This part closes the rear of a servo motor and carries its rear bearing. Distances run from the housing's rear face, positive to the back.

- Housing: 120 mm bore, 130 mm square outside, four M5 threads on a 136 mm circle at 59° and every 90° on.
- Bearing 6204 (47 x 14 mm) from -9 to +5, free to slide, with a wave washer behind it, 2.2 mm high and pushing 90 N.
- Radial load 180 N. A 16 mm shaft passes through.
- Winding ends at -13.
- Encoder plate: two M3 screws at ±32 mm on the horizontal, seated at +17.
- Encoder cover: 82 mm inside, to be centred; four M4 screws on a 96 mm circle, 58° above and below the horizontal.
- Keep a straight path 15 mm wide to the mounting bolts, on a 145 mm circle at the diagonals.
- Sealed to IP65; 6,000 a year.

The bearing must sit true to the housing bore, and the rest is plumbing for screws and seals. At 6,000 a year a die-cast A380 shield pays, turned in one chucking so that spigot and bearing seat share an axis.

- The spigot is 119.96 mm, 0.04 mm under the bore. Its groove, 117.6 mm across, squeezes a 1.5 mm O-ring cord to 1.2 mm.
- The seat is 47.02 mm, so the outer ring can slide. It ends at +7.2, where the washer bears. 180 N on 47 x 14 mm is only 0.3 MPa.
- The outline is a cross; its corner flats leave 8 mm round each bolt's axis.
- The plate is 12 mm thick at the joint but cored to 4 mm in the web and corners, with four ribs from hub to rim.
- A cast ring of 81.8 mm centres the cover. Two posts carry the encoder plate at +17.
- The M4 threads are blind, so no water follows them.

The part in CadQuery (millimetres):

```python
"""Rear shield. z runs back along the shaft, with the housing's rear face at z = 149; y is up."""

import math
import cadquery as cq

FRAME = 130
AXIS_Z = FRAME / 2
TIE_PCD, TIE_ANGLE, TIE_HOLE, TIE_SEAT_D, TIE_SEAT_H = 136, 59, 5.5, 10, 5.5  # the M5 screws that hold the shield to the housing
HOUSING_END = 149
SHIELD_END = 161
SIDE_HALF, RELIEF = 42, 49  # half a side of the cross, and where its corner flats end
STOCK = 0.5
DRAFT = 1.5
CORE_DRAFT = 3
LEAD_IN = 0.5
ROOT_R = 0.8
BORE_D = 120
SPIGOT_D, SPIGOT_H, HOLLOW_D = BORE_D - 0.04, 5, 113.6
O_GROOVE_D = 117.6
O_GROOVE_W = 2
O_GROOVE_AT = 1.3
REAR_WEB, REAR_HUB_D, REAR_HUB_END, TAIL_HOLE = 157, 56, 139.5, 26
INNER_RIB_W, INNER_RIB_H = 3, 4
POCKET_OUT = 62.4
POCKET_R = 1.3
POCKET_FLOOR = 4
SIDE_POCKET = [(7, POCKET_OUT, 1.8), (27.5, 55), (27.5, POCKET_OUT)]
REAR_POCKET = [(56, 26.5), (POCKET_OUT, 7, 1.8), (POCKET_OUT, 39.6), (47, 39.6)]
REAR_BEARING, REAR_BEARING_AT = (20, 47, 14), 140  # 6204
WAVE_H = 2.2
REAR_BEARING_END = REAR_BEARING_AT + REAR_BEARING[2]
REAR_SEAT_END = REAR_BEARING_END + WAVE_H
ENCODER_AT = 166.3
PLATE_T = 0.3
PLATE_EAR_R = 32
PLATE_AT = ENCODER_AT - PLATE_T
COVER_D = 88
COVER_WALL = 3
COVER_PCD = 96
COVER_ANGLE = 58
COVER_THREAD, COVER_DRILL = 8, 10.3  # blind


def polar(r, angle):
    return r * math.cos(math.radians(angle)), r * math.sin(math.radians(angle))


def slope(depth, angle):
    return abs(depth) * math.tan(math.radians(angle))


TIES = [polar(TIE_PCD / 2, TIE_ANGLE + 90 * k) for k in range(4)]
COVER_SCREWS = [polar(COVER_PCD / 2, a) for a in (COVER_ANGLE, 180 - COVER_ANGLE, 180 + COVER_ANGLE, -COVER_ANGLE)]
PLATE_EARS = [(PLATE_EAR_R, 0), (-PLATE_EAR_R, 0)]


def outline(points):
    """A closed sketch through (a, b) or (a, b, corner radius)."""
    sketch = cq.Sketch().polygon([p[:2] for p in [*points, points[0]]])
    for a, b, radius in (p for p in points if len(p) == 3):
        sketch = sketch.reset().vertices(cq.selectors.NearestToPointSelector((a, b, 0))).fillet(radius)
    return sketch.reset()


def turned(points):
    """Revolves a section of (radius, z) about z."""
    return cq.Workplane("XZ").placeSketch(outline(points)).revolve(360, (0, 0, 0), (0, 1, 0))


def around(body):
    """Four copies, a quarter turn apart."""
    pair = body.union(body.rotate((0, 0, 0), (0, 0, 1), 180))
    return pair.union(pair.rotate((0, 0, 0), (0, 0, 1), 90))


def rods(d, start, end, at):
    return cq.Workplane("XY", origin=(0, 0, start)).pushPoints(at).circle(d / 2).extrude(end - start)


def pegs(d, tip, root, at, draft=CORE_DRAFT):
    """Drafted bosses or drill points: d across at the tip, wider toward the root."""
    way = cq.Vector(0, 0, math.copysign(1, root - tip))
    cone = cq.Solid.makeCone(d / 2, d / 2 + slope(root - tip, draft), abs(root - tip), cq.Vector(0, 0, 0), way)
    return cq.Workplane("XY", origin=(0, 0, tip)).pushPoints(at).eachpoint(lambda loc: cone.moved(loc), True)


def blend(body, feature, radius=ROOT_R):
    """Joins a feature to the body and rounds its roots."""
    old = cq.Compound.makeCompound(body.edges().vals() + feature.edges().vals())

    def is_root(edge):
        return old.distance(cq.Vertex.makeVertex(*edge.positionAt(0.4).toTuple())) > 0.001

    return body.union(feature).edges().filter(is_root).fillet(radius)


def drill_point(d):
    return slope(d / 2, 20)  # 140 degree drills


def tapped(body, d, core, mouth, thread_end, drill_end, at):
    """Blind threads along z."""
    body = body.cut(rods(d, mouth, thread_end, at))
    body = body.cut(rods(core, thread_end, drill_end, at))
    return body.cut(pegs(0, drill_end + math.copysign(drill_point(core), drill_end - mouth), drill_end, at, draft=70))


def cross(corner):
    """The section of housing and rear shield: a square, relieved for the mounting bolts."""
    quarter = [(AXIS_Z, SIDE_HALF, corner), (RELIEF, SIDE_HALF), (SIDE_HALF, RELIEF), (SIDE_HALF, AXIS_Z, corner)]
    return [(x * c - y * s, x * s + y * c, *r) for c, s in ((1, 0), (0, 1), (-1, 0), (0, -1)) for x, y, *r in quarter]


def spigot_section(face, way):
    """From a shield's joint face to the end of its spigot, with the O-ring's groove: (radius, z)."""
    r, root = SPIGOT_D / 2, O_GROOVE_D / 2
    steps = [(r, 0), (r, O_GROOVE_AT), (root, O_GROOVE_AT), (root, O_GROOVE_AT + O_GROOVE_W), (r, O_GROOVE_AT + O_GROOVE_W), (r, SPIGOT_H - LEAD_IN), (r - LEAD_IN, SPIGOT_H)]
    return [(radius, face + way * depth) for radius, depth in steps]


def turn_spigot(body, face, way):
    inside, beyond = HOLLOW_D / 2 - 2, face + way * (SPIGOT_H + 2)
    return body.cut(turned([(FRAME, face), *spigot_section(face, way), (inside, face + way * SPIGOT_H), (inside, beyond), (FRAME, beyond)]))


def ribs(inner, outer, width, root, tip):
    length, narrowing = outer - inner, 2 * slope(tip - root, CORE_DRAFT)
    rib = (
        cq.Workplane("XY", origin=((inner + outer) / 2, 0, root))
        .rect(length, width)
        .workplane(offset=tip - root)
        .rect(length - narrowing, width - narrowing)
        .loft(combine=True)
    )
    return around(rib)


def shield_pockets(body, corner, face, floor):
    """Core out a shield's corners from its joint face."""
    for corners in (corner, SIDE_POCKET):
        blade = (
            cq.Workplane("XY", origin=(0, 0, face))
            .placeSketch(outline([(*p, POCKET_R)[:3] for p in corners]))
            .extrude(floor - face, taper=CORE_DRAFT)
            .faces(">Z")
            .edges()
            .fillet(0.6)
        )
        body = body.cut(around(blade))
    return body


def rear_casting():
    front, rim, seat = HOUSING_END - STOCK, SPIGOT_D / 2 + STOCK, REAR_BEARING[1] / 2
    locator = COVER_D / 2 - COVER_WALL - 0.1  # the ring that centres the cover
    casting = (
        cq.Workplane("XY", origin=(0, 0, front))
        .placeSketch(outline(cross(2)))
        .extrude(SHIELD_END - front, taper=DRAFT)
        .cut(rods(SPIGOT_D - 2, front, SHIELD_END, [(0, 0)]))
    )
    casting = casting.union(turned([
        (TAIL_HOLE / 2 - 0.5, SHIELD_END), (locator - 3.4, SHIELD_END, ROOT_R), (locator - 3, SHIELD_END + 3), (locator - 0.3, SHIELD_END + 3), (locator, SHIELD_END, 0.6),
        (rim + 0.2, SHIELD_END), (rim + 0.2, front), (rim - 0.1, front - SPIGOT_H), (HOLLOW_D / 2 + 0.5, front - SPIGOT_H), (HOLLOW_D / 2 - 0.2, REAR_WEB, 1.5),
        (REAR_HUB_D / 2 + 0.5, REAR_WEB, 1.5), (REAR_HUB_D / 2 - 0.4, REAR_HUB_END, 0.8), (seat - 0.2, REAR_HUB_END), (seat - 0.9, REAR_SEAT_END - STOCK, ROOT_R),
        (TAIL_HOLE / 2 - 0.1, REAR_SEAT_END - STOCK),
    ]))
    casting = blend(casting, ribs(REAR_HUB_D / 2 - 1, HOLLOW_D / 2 + 1, INNER_RIB_W, REAR_WEB + 0.5, REAR_WEB - INNER_RIB_H))
    for d, tip, root, places in ((8, HOUSING_END - 1, REAR_WEB + 0.5, COVER_SCREWS), (7, PLATE_AT, SHIELD_END - 0.5, PLATE_EARS)):
        casting = blend(casting, pegs(d, tip, root, places))
    casting = casting.union(pegs(7, REAR_WEB - INNER_RIB_H - 0.5, REAR_WEB + 0.5, PLATE_EARS))
    return shield_pockets(casting, REAR_POCKET, front, SHIELD_END - POCKET_FLOOR)


def rear_bore():
    seat, hole = REAR_BEARING[1] / 2 + 0.01, TAIL_HOLE / 2  # H7: this outer ring floats
    return [(seat + LEAD_IN, REAR_HUB_END), (seat, REAR_HUB_END + LEAD_IN), (seat, REAR_SEAT_END), (hole, REAR_SEAT_END), (hole, SHIELD_END)]


shield = turn_spigot(rear_casting(), HOUSING_END, -1)
shield = shield.cut(turned([(0, REAR_HUB_END), *rear_bore(), (0, SHIELD_END)]))
shield = shield.cut(rods(TIE_HOLE, HOUSING_END, SHIELD_END, TIES))
shield = shield.cut(rods(TIE_SEAT_D, SHIELD_END - TIE_SEAT_H, SHIELD_END, TIES))
shield = tapped(shield, 4, 3.3, SHIELD_END, SHIELD_END - COVER_THREAD, SHIELD_END - COVER_DRILL, COVER_SCREWS)
shield = shield.cut(rods(3, REAR_WEB - INNER_RIB_H - 0.5, PLATE_AT, PLATE_EARS))

result = shield
```
